Please design the wound iron of a two-phase stepper motor, which is also its frame. z runs back from its front face.

The rotor is 48 mm across with 50 teeth, each 1.2 mm wide, and lies from z 4 to 112. One full step is 1.8 degrees, and the radial gap is 0.1 mm. Caps clamp both ends, 116 mm apart, each with an 81 mm spigot 3.7 mm long. Four M4 screws run through at x −24.3, y 38.3 and every 90 degrees. The outside is at most 85 mm square, and 10 mm bolt heads must pass at x and y ±34.8.

Each pole takes 28 turns of two 0.8 mm wires, laid by machine from the bore, with slots no more than half full of copper. An end insulator sits on the poles at each end with four 2.4 mm pegs at radius 36.7, at 22.5 degrees and every 90.

Eight poles stand 45 degrees apart, which is 6.25 rotor pitches, so neighbours are a quarter pitch out and give the 1.8 degree step. Six teeth fit on a pole and leave a 2.6 mm mouth for the wire.

The flux alternates, so the stack is stamped from 0.5 mm electrical steel. It is welded in eight shallow grooves outside, away from the teeth. Poles are 7.5 mm wide. A slot holds 56 mm² of copper in 142 mm², a fill of 0.40, and leaves 5.4 mm of yoke at the thinnest.

At each end the sheets are plain rings for 4 mm, forming the 81 mm registers. These are ground from the finished 48.2 mm bore, so caps and rotor share one axis. The corners are cut back for the bolt heads, with a 5 mm inside radius; a sharp corner there would leave 0.16 mm of steel round the register. The peg holes are 2.6 mm, in the yoke behind four of the poles.

The model, in CadQuery:

```python
"""Stator. Welded stack of 0.5 sheets; plain rings at both ends form the registers for the caps."""

from math import cos, radians, sin
import cadquery as cq

FRAME, LOBE_W, LOBE_R, RECESS_R = 85, 57.5, 4, 5
STACK_L = 116
SEAM_X, SEAM_W, SEAM_DEPTH = 15.5, 3, 0.3  # two welds a side, fused without filler
TIE_X = 24.3
TIE_Y = 38.3
TIE_HOLE = 4.5
REGISTER_D, REGISTER_L, REGISTER_EDGE = 81, 4, 0.3
ROTOR_D, AIR_GAP, TEETH, TOOTH_W, TOOTH_DEPTH = 48, 0.1, 50, 1.2, 1
POLES, POLE_TEETH, POLE_W, SHOE, YOKE, MOUTH, SLOT_R, YOKE_R = 8, 6, 7.5, 27, 35, 2.6, 1.1, 10
BORE_D = ROTOR_D + 2 * AIR_GAP
TOOTH_PITCH, HALF_POLE = 360 / TEETH, 180 / POLES
PEG_AT = 36.7
PEG_HOLE = 2.6


def tie_places(hand):
    """The four tie screws as seen from the front (hand 1) or from the rear (hand -1)."""
    x, y = hand * TIE_X, TIE_Y
    return [(x, y), (-y, x), (-x, -y), (y, -x)]


def outline():
    """Section of the stack and the caps: a square with its corners recessed for the mounting bolts."""
    lobes = cq.Workplane("XY").rect(FRAME, LOBE_W).extrude(STACK_L).edges("|Z").fillet(LOBE_R)
    inner = LOBE_W / 2 + 0.1
    return (
        lobes.union(lobes.rotate((0, 0, 0), (0, 0, 1), 90))
        .edges("|Z")
        .edges(cq.selectors.BoxSelector((-inner, -inner, -1), (inner, inner, STACK_L + 1)))
        .fillet(RECESS_R)
    )


def slot():
    """One winding slot, centred on +x, between two poles."""
    side = POLE_W / 2
    k, s = cos(radians(HALF_POLE)), sin(radians(HALF_POLE))
    (ax, ay), (bx, by) = [(u * k + side * s, u * s - side * k) for u in (SHOE, YOKE)]
    return (
        cq.Workplane("XY")
        .polyline([(SHOE / k, 0), (ax, -ay), (bx, -by), (YOKE / k, 0), (bx, by), (ax, ay)])
        .close()
        .extrude(STACK_L)
        .edges("|Z")
        .filter(lambda e: abs(e.Center().y) > 1)
        .fillet(SLOT_R)
        .edges("|Z")
        .edges(">X")
        .fillet(YOKE_R)
    )


def mouth(width):
    """The gap between two pole shoes that the winding needle runs in."""
    return cq.Workplane("XY").center(SHOE, 0).rect(YOKE - SHOE + 2, width).extrude(STACK_L)


tooth_gap = (
    cq.Workplane("XY")
    .center(BORE_D / 2, 0)
    .rect(2 * TOOTH_DEPTH, BORE_D / 2 * radians(TOOTH_PITCH) - TOOTH_W)
    .extrude(STACK_L)
    .edges("|Z")
    .fillet(0.5)
)

# One slot with its mouth and the tooth gaps of the next pole
pole_cut = slot().union(mouth(MOUTH))
for i in range(1, POLE_TEETH):
    angle = HALF_POLE + (i - POLE_TEETH / 2) * TOOTH_PITCH
    pole_cut = pole_cut.union(tooth_gap.rotate((0, 0, 0), (0, 0, 1), angle))

stack = (
    outline()
    .copyWorkplane(cq.Workplane("XY"))
    .circle(BORE_D / 2)
    .extrude(STACK_L, combine="cut")
    .pushPoints(tie_places(-1))
    .circle(TIE_HOLE / 2)
    .extrude(STACK_L, combine="cut")
    .polarArray(PEG_AT, HALF_POLE, 360, 4)
    .circle(PEG_HOLE / 2)
    .extrude(STACK_L, combine="cut")
    .rarray(FRAME, 2 * SEAM_X, 2, 2)
    .rect(2 * SEAM_DEPTH, SEAM_W)
    .extrude(STACK_L, combine="cut")
    .rarray(2 * SEAM_X, FRAME, 2, 2)
    .rect(SEAM_W, 2 * SEAM_DEPTH)
    .extrude(STACK_L, combine="cut")
)

for i in range(POLES):
    stack = stack.cut(pole_cut.rotate((0, 0, 0), (0, 0, 1), i * 360 / POLES))

register = cq.Workplane("XY").circle(REGISTER_D / 2).extrude(REGISTER_L)
result = (
    stack.cut(register)
    .cut(register.translate((0, 0, STACK_L - REGISTER_L)))
    .faces("<Z or >Z")
    .edges(cq.selectors.RadiusNthSelector(-1))
    .chamfer(REGISTER_EDGE)
)
```
